Behind a lid on a robot's base sit the back-up batteries, which must stay dry and free of dust. We need 300 seals a year to go between that lid and the machined face it closes. Everything is centred on the lid: the lid is flat steel sheet, 233 x 160 mm; the opening in the casting is 193 x 120 with 16 mm corners; and four M5 screws pass through on a 211 x 138 rectangle. The screws are set so that the lid stops 2 mm from the face. It is opened whenever the cells are changed, and the same seal goes back.

Thin sheet bows between four corner screws, so a hard gasket would leak midway along the sides. I use closed-cell foam, 3 mm thick; at the 2 mm gap it is squeezed by a third and still has spring left where the lid lifts a little.

The outline follows the lid and the inside follows the opening, which gives a band 20 mm wide all round and no ledge to catch dust. The screws pass through the band in 5.5 mm holes, 11 mm in from each edge. That leaves about 8 mm of foam outside each hole, and the screws hold the gasket in place while the lid is offered up.

One steel-rule die cuts outline, opening and holes together, so they can't drift apart. The outer corners are 4 mm.

CAD program (CadQuery, mm):

```python
"""Lid gasket. The lid's centre is at x = -7.5, y = 90, not at the origin; the face of the casting is at z = 0."""

import cadquery as cq


def grid(us, vs):
    return [(u, v) for u in us for v in vs]


def oblong(u0, v0, u1, v1, r):
    return (
        cq.Workplane("XY")
        .center((u0 + u1) / 2, (v0 + v1) / 2)
        .rect(u1 - u0, v1 - v0)
        .extrude(GASKET_T)
        .edges("|Z")
        .fillet(r)
    )


GASKET_T = 3
GASKET_R = 4
CLEAR = {3: 3.4, 4: 4.5, 5: 5.5, 6: 6.6, 8: 9, 10: 11, 12: 13.5, 16: 18, 20: 22}
CELL_WINDOW = (-104, 30, 89, 150)
CELL_WINDOW_R = 16
LID = (-124, 10, 109, 170)
LID_SCREWS = grid((-113, 98), (21, 159))


gasket = (
    oblong(*LID, GASKET_R)
    .cut(oblong(*CELL_WINDOW, CELL_WINDOW_R))
    .faces(">Z")
    .workplane(origin=(0, 0, GASKET_T))
    .pushPoints(LID_SCREWS)
    .hole(CLEAR[5])
)

result = gasket
```
